This box is the body and earth of a 2.4 kg surge protective device in a dry indoor panelboard, and 3,000 are needed a year. Measured from the centre of its underside, x away from the bus, y along it and z up, it meets two feet on end faces 230 mm apart, each with M4 screws at x -55 and 63.5, z 11; three bushings with 37.6 x 14.6 mm spigots on the bus side at y 0 and ±70, z 24.5; and, at the +y end, an M6 earth stud (x -53, z 26) and an M16 gland (x 22, z 33). A 160 x 212 mm board and three insulators stand on its floor, which must stay plain underneath, and a lid, 178.5 x 237 mm inside with 1.5 mm bend radii, rests at z 79.5 and is held by M5 screws through its long flanges at y ±35, z 70.5.

The box has to conduct, carry the contents and meet neighbours on every side. I choose 1.5 mm aluminium 5052-H32, cut by laser and bent on the brake: 3,000 a year need no die of their own, and studs for the board and insulators can be welded on while the blank is flat. The floor therefore has no holes.

- **Walls.** The ends rise to 79.5 mm and carry the lid. The long walls stop at 78 mm, because they stand 0.25 mm from the lid's flanges and would otherwise run into its bend radius.
- **Corners.** They are relieved and left open by 0.3 mm, so the long walls can spring out to the lid as its screws tighten.
- **Threads.** A 1.5 mm wall holds under two turns of M5. The screw holes are 6.4 and 5.4 mm, for pressed-in M5 and M4 nuts.
- **Windows.** Each is 38 x 15 mm, 0.2 mm clear round its spigot, with 32 mm of wall between neighbours.

Each end wall also has two spare M4 nut holes at x ±76, z 40.

The part in FreeCAD (millimetres):

```python
"""Box."""

import FreeCAD as App
import Part
from FreeCAD import Vector

SHEET, BEND = 1.5, 1.5  # thickness, inside radius
BOX_W, BOX_L, BOX_H = 178, 230, 79.5
CORNER_GAP = 0.3  # the long walls are free, and spring to the lid
LID_SCREW_Y, LID_SCREW_Z = 35, 70.5
SPARE_NUT_X, SPARE_NUT_Z = 76, 40
STUD_X, STUD_Z, STUD_HOLE = -53, 26, 6.4  # ground stud M6
GLAND_X, GLAND_Z, GLAND_HOLE = 22, 33, 16.3  # gland hole M16
CLINCH_M4, CLINCH_M5 = 5.4, 6.4  # holes for pressed-in nuts
FOOT_ROW = 11
FOOT_SCREW_X = (-55, 63.5)
END_NUTS = [*[(x, FOOT_ROW) for x in FOOT_SCREW_X], (-SPARE_NUT_X, SPARE_NUT_Z), (SPARE_NUT_X, SPARE_NUT_Z)]
BUS_PITCH = 70
PHASE_Y = (-BUS_PITCH, 0, BUS_PITCH)
TAB_T = 2
BUSH_WINDOW = (38, 15)
STANDOFF_H = 12
POWER_T = 2
POWER_Z = SHEET + STANDOFF_H
POWER_TOP = POWER_Z + POWER_T
NUT_H = 6
NUT_TOP = POWER_TOP + NUT_H
TAG_T = 2
TAB_Z = NUT_TOP + TAG_T + TAB_T / 2


def rounded_block(width, length, height, z, radius):
    """A block along Y, centred in X and Y, with its two long bottom edges rounded."""
    block = Part.makeBox(width, length, height, Vector(-width / 2, -length / 2, z))
    edges = [
        e for e in block.Edges
        if abs(e.CenterOfMass.x) > width / 2 - 0.01 and e.CenterOfMass.z < z + 0.01
    ]
    return block.makeFillet(radius, edges)


def channel(width, height, length):
    """A floor with two walls, bent from sheet."""
    outer = rounded_block(width, length, height, 0, BEND + SHEET)
    inner = rounded_block(width - 2 * SHEET, length, 2 * height, SHEET, BEND)
    return outer.cut(inner)


def tray(width, length, side_h, end_h):
    """Four walls with relieved corners; the long walls lap the ends."""
    r = BEND + SHEET
    sides = channel(width, side_h, length - 2 * r)
    ends = channel(length, end_h, width - 2 * r).rotated(Vector(0, 0, 0), Vector(0, 0, 1), 90)
    walls = []
    for x in (-width / 2, width / 2 - SHEET):
        walls.append(Part.makeBox(SHEET, length, side_h - r, Vector(x, -length / 2, r)))
    end_w = width - 2 * (SHEET + CORNER_GAP)
    for y in (-length / 2, length / 2 - SHEET):
        walls.append(Part.makeBox(end_w, SHEET, end_h - r, Vector(-end_w / 2, y, r)))
    return sides.multiFuse([ends] + walls).removeSplitter()


box = tray(BOX_W, BOX_L, BOX_H - BEND, BOX_H)

cuts = []
for y in (-LID_SCREW_Y, LID_SCREW_Y):
    cuts.append(Part.makeCylinder(CLINCH_M5 / 2, 2 * BOX_W, Vector(-BOX_W, y, LID_SCREW_Z), Vector(1, 0, 0)))
for y in PHASE_Y:
    corner = Vector(-BOX_W, y - BUSH_WINDOW[0] / 2, TAB_Z - BUSH_WINDOW[1] / 2)
    cuts.append(Part.makeBox(BOX_W, BUSH_WINDOW[0], BUSH_WINDOW[1], corner))
for x, z in END_NUTS:
    cuts.append(Part.makeCylinder(CLINCH_M4 / 2, 2 * BOX_L, Vector(x, -BOX_L, z), Vector(0, 1, 0)))
cuts.append(Part.makeCylinder(STUD_HOLE / 2, BOX_L, Vector(STUD_X, 0, STUD_Z), Vector(0, 1, 0)))
cuts.append(Part.makeCylinder(GLAND_HOLE / 2, BOX_L, Vector(GLAND_X, 0, GLAND_Z), Vector(0, 1, 0)))

for tool in cuts:
    box = box.cut(tool)

result = box.removeSplitter()
Part.show(result)
```
